- Finger lever on the outside of a laboratory stand; it turns a cam shaft that closes a bath seal.
- Datum: shaft axis, and the wall's outer face.
- Shaft: 8 mm, standing 14.5 mm out of the wall, with a 3 mm cross hole 8.5 mm out.
- Swing: 105 degrees either side of upright. Sealed means turned fully back.
- A 13.5 mm lead grip stands out of the wall 15.1 mm behind the axis and 11 mm above it. In the sealed position it must fit beside the lever and then block its return.
- Torque: 0.4 N m in use, at no more than 20 N of finger force; 1.5 N m must do no harm.
- The lead is at 3 kV, so the lever must insulate.
- 400 pieces yearly.

Fingers may give 20 N for 0.4 N m, so the grip must lie at least 20 mm from the axis. The long end reaches 31 mm; held 28 mm out it needs 14 N. The short end reaches 17 mm.

The lever is ABS, which insulates, milled from bar. Sealed, its centreline passes 14.5 mm from the lead's axis. With the grip's radius of 6.75 mm, less than 7.75 mm is left for half the lever. It is 12 mm thick, which leaves 1.75 mm, so the lead fits and stops the lever after about 8 degrees.

It is 19 mm wide along the shaft. The 8.05 mm bore is blind, 16 mm deep, and hides the shaft's end.

A 3 mm hole runs through the whole 48 mm length, so a cross pin can be driven in from the short end and punched out again. With a 24 mm pin, 1.5 N m presses on the ABS with about 4 MPa.

CAD program (FreeCAD, mm):

```python
"""Lever. Turns about z; its long end points along x. Its inner face, z = 0, runs 0.5 mm clear of the wall's outer face."""

import FreeCAD as App
import Part
from FreeCAD import Vector

PIN_D = 3
SHAFT_HOLE = 8.05
CHAMFER = 0.5
LEVER_W = 19
LEVER_T = 12
LEVER_UP = 31
LEVER_DOWN = 17
LEVER_BORE, LEVER_PIN_X = 16, 8  # the pin's hole runs right through, so that it can be punched out
X = Vector(1, 0, 0)
Z = Vector(0, 0, 1)


def rod(at, along, d, length):
    return Part.makeCylinder(d / 2, length, Vector(*at), along)


p = Part.makeBox(LEVER_DOWN + LEVER_UP, LEVER_T, LEVER_W, Vector(-LEVER_DOWN, -LEVER_T / 2, 0))
p = p.makeFillet(1, [e for e in p.Edges if e.BoundBox.ZLength > LEVER_W / 2])
p = p.makeChamfer(CHAMFER, [e for e in p.Edges if e.CenterOfMass.z > LEVER_W - 0.001])
p = p.cut(rod((0, 0, 0), Z, SHAFT_HOLE, LEVER_BORE))
p = p.cut(rod((-LEVER_DOWN, 0, LEVER_PIN_X), X, PIN_D, LEVER_DOWN + LEVER_UP))

result = p
Part.show(result)
```
